An air-cooled fuel cell stack is squeezed between two end plates. This is the lower one, in a flying machine, so mass matters. Datum: centre of its outer face; y points toward the air inlet.

- Press 180 x 90 mm cells evenly with 4 kN, through a flat insulating sheet.
- Six M5 rods pull at x = -70, 0 and 70, y = ±50. They are tightened from the other end only.
- Two 6 mm locating pins, at x = ±78, y = 0, enter from the cell side by about 6 mm. They must not touch the outside.
- Housing walls lie against x = ±93.5 and y = +67. Their M4 screws enter 5 mm inside the outer face, at y = ±38 and x = ±35.
- A floor sheet laps the outer face, with M4 screws at x = ±35, y = -61.
- The insulation ends at y = -73; the plate must stop before -70.
- At most 12 mm thick. Warm, damp air. 120 a year.

The plate must spread six rod pulls over the cells without much weight. I mill it from 6061-T6 plate, 187 x 134 x 10 mm. Ten millimetres puts the edge screws at mid-thickness, with 3 mm of metal on each side of the M4 threads.

Twelve pockets, 30 x 26 mm and 7 mm deep, lighten the outer face. They leave a 3 mm skin and a grid of 3 mm ribs. All rods, pins and screws sit in the solid border. Bending between the rod rows is 2,000 N x (50 - 22.5) mm = 55 N m, which gives about 40 MPa in the ribbed section, through the pin holes.

The rods screw straight into tapped holes, so no nuts stand out below. The pin holes are blind, 6.5 mm deep, with 3.5 mm left under them. The front edge at y = -67 leaves 6 mm of insulation beyond it. The edges are tapped in a jig, then the plate is tumbled and anodised.

CAD program (build123d, mm):

```python
"""Lower end plate."""

from functools import cache
from build123d import *

CLEAR = {3: 3.4, 4: 4.5, 5: 5.5, 6: 6.6}  # clearance holes, ISO 273
BOND = 0.1
GAS_PORT = 9.73
MODULE_WIDTH = 190
SIDE_T = 1.5
END_PLATE = (MODULE_WIDTH - 2 * SIDE_T, 134, 10)
RIB_POCKET, RIB_PITCH, RIB_COUNT, RIB_DEPTH, RIB_ROUND = (30, 26), (33, 29), (4, 3), 7, 4.5
TIE_RODS = [(x, y) for x in (-70, 0, 70) for y in (-50, 50)]
PORTS = [(-78, -25), (78, 25)]
LAP_SCREWS = [(-35, -61), (35, -61)]
EDGE_SCREWS, GRILLE_SCREWS = (-38, 38), (-35, 35)
STACK_PINS = [(-78, 0), (78, 0)]
STACK_PIN_D = 6
STACK_PIN_SEAT = 6.5
HIGH = (Align.CENTER, Align.CENTER, Align.MAX)
DOWN = (0, 0, -1)


def facing(point, way):
    """A place whose z points along way."""
    return Location(Plane(point, z_dir=way))


EDGE_SCREW_DEPTH = 11
EDGE_TAPS = [((side * END_PLATE[0] / 2, y, -END_PLATE[2] / 2), (side, 0, 0)) for side in (-1, 1) for y in EDGE_SCREWS]
EDGE_TAPS += [((x, END_PLATE[1] / 2, -END_PLATE[2] / 2), (0, 1, 0)) for x in GRILLE_SCREWS]


def end_plate(upper):
    """Its outer, ribbed face is z = 0 and the cells lie below."""
    with BuildPart() as plate:
        Box(*END_PLATE, align=HIGH)
        with BuildSketch():
            with GridLocations(*RIB_PITCH, *RIB_COUNT):
                RectangleRounded(*RIB_POCKET, RIB_ROUND)
        extrude(amount=-RIB_DEPTH, mode=Mode.SUBTRACT)
        with Locations(*TIE_RODS):
            Hole((CLEAR[5] if upper else 5) / 2)
        with Locations(*LAP_SCREWS):
            Hole(4 / 2)
        with Locations(*[facing((x, y, -END_PLATE[2]), DOWN) for x, y in STACK_PINS]):  # blind, so that the pins are shut in
            Hole((STACK_PIN_D + BOND) / 2, STACK_PIN_SEAT)
        with Locations(*[facing(*tap) for tap in EDGE_TAPS]):
            Hole(4 / 2, EDGE_SCREW_DEPTH)
        if upper:
            with Locations(*PORTS):
                Hole(GAS_PORT / 2)
    return plate.part


@cache
def make_lower_end_plate():
    return end_plate(upper=False)


result = make_lower_end_plate()
```
